The wheel you are designing feeds a tailstock spindle that cannot rotate. It sits on the spindle's M14 x 1.5 thread and is trapped in a slot 10.15 mm wide between two milled iron faces, each with a 16 mm bore around the spindle. Turning it moves the spindle; it must not shift along the axis by more than 0.2 mm itself.

From the spindle's axis, the slot's floor is 19.5 mm down. At the slot the iron reaches about 12 mm up and 14 mm to each side, and the thumb has to get a grip beyond that.

With 20 N from an oily thumb, the spindle should push with at least 100 N. In use the work pushes back with up to 500 N, which the wheel passes to the rear face. Coolant and chips reach it. We build 2,000 a year.

Grip and friction decide this part. At 36 mm diameter the wheel clears the slot's floor by 1.5 mm and stands out about 4 mm at the sides and 6 mm on top. A diamond knurl gives an oily thumb its hold, and chamfers finish the rim beside it.

Each side has a raised land 19 mm across and 0.5 mm high, so the wheel rubs only on a ring from 16 to 19 mm. With friction of 0.15, thread and ring together act like a 2.7 mm arm: 20 x 18 / 2.7 = 133 N. Under 500 N the ring carries 500 / 82 = 6 N/mm².

The width over the lands is 10 mm, leaving 0.15 mm of end play. Everything is round about one axis, so it is turned, knurled and tapped on the bar, parted off and faced to width. Free-cutting steel suits that, and nickel plating resists the coolant.

The model, in CadQuery:

```python
"""Thumbwheel."""

from math import pi
import cadquery as cq

FEED_D = 14
WHEEL_D, WHEEL_W, WHEEL_CHAMFER = 36, 10, 1
LAND_D, LAND_H = 19, 0.5  # a raised land on each face takes the thrust near the axis
KNURL_TEETH, KNURL_ROWS, KNURL_DEPTH, KNURL_ROOT, KNURL_FLANK = 72, 5, 0.3, 0.05, 50  # diamond knurl of 1.6 pitch, rolled shallow
RIM_W = WHEEL_W - 2 * LAND_H

root, pitch = WHEEL_D / 2 - KNURL_DEPTH, (RIM_W - 2 * WHEEL_CHAMFER) / (KNURL_ROWS + 1)
along, across = pitch - KNURL_ROOT, pi * root / KNURL_TEETH - KNURL_ROOT
diamond = (
    cq.Workplane("YZ", origin=(root - KNURL_ROOT, 0, 0))
    .polyline([(across, 0), (0, along), (-across, 0), (0, -along)])
    .close()
    .extrude(KNURL_DEPTH + KNURL_ROOT, taper=KNURL_FLANK)
)
knurl = [
    diamond.val().moved(
        cq.Location((0, 0, (row - KNURL_ROWS // 2) * pitch), (0, 0, 1), (row + 2 * tooth) * 180 / KNURL_TEETH)
    )
    for row in range(KNURL_ROWS)
    for tooth in range(KNURL_TEETH)
]
wheel = (
    cq.Workplane("XY")
    .cylinder(RIM_W, root)
    .edges("%CIRCLE")
    .chamfer(WHEEL_CHAMFER - KNURL_DEPTH)
    .union(cq.Workplane("XY").cylinder(WHEEL_W, LAND_D / 2))
    .faces(">Z")
    .workplane()
    .hole(FEED_D)
    .union(cq.Workplane("XY").newObject(knurl))
)

result = wheel
```
